A hand wet with juice and peel oil pulls a press's iron lever through this part, with up to 300 N and some 300 times a day. It goes over the lever's round end, which is 17 mm thick and 84 mm long with a rounded tip, has two rings 0.8 mm proud at 45 and 65 mm from its foot, and starts at a collar 31 mm across. It must neither slide off nor turn loosely, and it should be fitted without glue or screws; 30,000 are needed each year.

Rubber can hold itself on by its own stretch, which does away with glue and screws. NBR withstands peel oil and gives a wet hand some hold.

The bore is 15.5 mm, so the 17 mm iron stretches it by about a tenth. It is plain, and the rubber closes behind the two rings. At 85 mm it is 1 mm deeper than the iron is long, so the mouth can seat against the collar.

Outside it is pear-shaped and 99 mm long. It starts at 34 mm to cover the collar's edge, narrows to about 28.5 mm for the fingers and swells to 44 mm at the end, which keeps a wet hand from slipping off. At the waist there is still about 6.5 mm of rubber around the bore, and 14 mm covers the iron's tip.

It is compression moulded in a split mould, round a pin that draws out along the axis.

CAD program (CadQuery, mm):

```python
"""Grip."""

import math

import cadquery as cq

SQUEEZE = 1.5
TANG_D = 17
TANG_L = 84
GRIP_L, GRIP_R = 99, 22
GRIP_ROWS = [(0, 17), (14, 14.5), (30, 15), (54, 19), (GRIP_L - GRIP_R, GRIP_R)]  # along, radius

bore, depth = (TANG_D - SQUEEZE) / 2, TANG_L + 1
nose = GRIP_R * math.sqrt(0.5)
rounding = 1.5

outline = cq.Edge.makeSpline(
    [cq.Vector(x, y, 0) for x, y in GRIP_ROWS],
    tangents=[cq.Vector(1, -0.2, 0), cq.Vector(1, 0, 0)],
)

# where the rounding of the open end runs into the outline
low, high = outline.paramAt(0), outline.paramAt(0.1)
for _ in range(60):
    touch = (low + high) / 2
    point = outline.positionAt(touch, mode="parameter")
    slope = outline.tangentAt(touch, mode="parameter")
    if point.x + rounding * slope.y < rounding:
        low = touch
    else:
        high = touch
rim = point.y - rounding * slope.x

grip = (
    cq.Workplane("XY")
    .moveTo(*GRIP_ROWS[-1])
    .threePointArc((GRIP_L - GRIP_R + nose, nose), (GRIP_L, 0))
    .lineTo(depth, 0)
    .lineTo(depth, bore - rounding)
    .tangentArcPoint((depth - rounding, bore), relative=False)
    .lineTo(rounding, bore)
    .tangentArcPoint((0, bore + rounding), relative=False)
    .lineTo(0, rim)
    .tangentArcPoint((point.x, point.y), relative=False)
    .newObject([outline.trim(touch, outline.paramAt(1))])
    .toPending()
    .wire()
    .revolve(360, (0, 0, 0), (1, 0, 0))
)

result = grip
```
